- Keeps the end turns of a wound armature off the core's sharp edges and off the shaft's sleeve. One at each end, 40,000 a year.
- Datum: the core's end face, on the axis.
- Core: 46 mm across, turning in a 0.5 mm air gap. It has 12 slots between parallel teeth 3 mm wide, from radius 14.25 to 21, with mouths 2.2 mm wide.
- Slot liners stand 3.2 mm out of the slots.
- The end turns reach 12.75 mm out from the core's end face.
- A resin sleeve, 15.3 mm across, runs out along the axis. Beside the core it has a gate pip up to 0.5 mm high.
- The commutator's face is 17.75 mm away at one end.
- Enamelled wire of 0.425 mm is wound tightly over it by machine, then varnished and baked.

Tight wire and a baking oven ask for a stiff, heat-resistant insulator, so it is flame-retardant PA6-GF30. A two-plate mould makes it, parted at the flat face.

A star 1.2 mm thick repeats the core's teeth and slots, so the liners pass through and the wire turns over plastic instead of steel. Its outside is 45.6 mm, 0.2 mm inside the core all round, which keeps it out of the air gap.

A cuff 14 mm long covers the sleeve wherever the end turns press inward. It is 18.5 mm across at the core, with walls of about 1.2 to 1.5 mm, and it ends 3.75 mm short of the commutator. The bore is 15.5 mm and slides over the sleeve. At the core it opens to 16.7 mm for 1.8 mm, so the gate pip can't hold the insulator off the core; the wall there is 0.9 mm.

The end turns set the cuff's length. They reach 12.75 mm, so a cuff of 11 mm would stop 1.75 mm short of them, and tight wire could slip off its end onto the sleeve. At 14 mm it runs 1.25 mm past them.

The model, in FreeCAD:

```python
"""End insulator."""

from math import cos, radians, sin, tan

import FreeCAD as App
import Part
from FreeCAD import Vector

CORE_D = 46
SLEEVE_D = 15.3
SLOTS, TOOTH_W, SLOT_FOOT, SLOT_TOP, SLOT_MOUTH, SLOT_CORNER = 12, 3, 17.2, 21, 2.2, 0.4
INSULATOR_T = 1.2
CUFF_D = 18.2
CUFF_L = 14  # runs 1.25 past the end turns
RELIEF_D, RELIEF_L = 16.7, 1.8  # the end insulator's mouth clears the vestige of the sleeve's gate
SLOT_HALF = radians(180 / SLOTS)
SLOT_R = SLOT_FOOT * sin(SLOT_HALF) - TOOTH_W / 2


def post(d, h, draft):
    """A round boss or core pin standing on z = 0; it widens upward if the draft is positive."""
    return Part.makeCone(d / 2, d / 2 + h * tan(radians(draft)), h)


def punched_slot(t):
    """An armature slot on +x: round at its foot, between parallel teeth."""
    x, y = SLOT_FOOT - SLOT_R * sin(SLOT_HALF), SLOT_R * cos(SLOT_HALF)
    wide = y + (SLOT_TOP - x) * tan(SLOT_HALF)
    foot = Part.Arc(Vector(x, y, 0), Vector(SLOT_FOOT - SLOT_R, 0, 0), Vector(x, -y, 0))
    sides = Part.makePolygon(
        [Vector(x, -y, 0), Vector(SLOT_TOP, -wide, 0), Vector(SLOT_TOP, wide, 0), Vector(x, y, 0)]
    )
    slot = Part.Face(Part.Wire([foot.toShape()] + sides.Edges)).extrude(Vector(0, 0, t))
    corners = [
        e for e in slot.Edges
        if e.BoundBox.XMin > SLOT_TOP - 0.01 and e.BoundBox.ZLength > t / 2
    ]
    return slot.makeFillet(SLOT_CORNER, corners)


def star(d, t):
    mouth = Part.makeBox(6, SLOT_MOUTH, t, Vector(CORE_D / 2 - 3, -SLOT_MOUTH / 2, 0))
    slot = punched_slot(t).fuse(mouth).removeSplitter()
    body = Part.makeCylinder(d / 2, t)
    for i in range(SLOTS):
        body = body.cut(slot.rotated(Vector(0, 0, 0), Vector(0, 0, 1), i * 360 / SLOTS))
    return body


def gate_relief():
    return post(RELIEF_D, RELIEF_L, -2)


insulator = (
    star(CORE_D - 0.4, INSULATOR_T)
    .fuse(post(CUFF_D + 0.3, CUFF_L, -0.6))
    .cut(post(SLEEVE_D + 0.2, CUFF_L, 0.6))
    .cut(gate_relief())
    .removeSplitter()
)

result = insulator
Part.show(result)
```
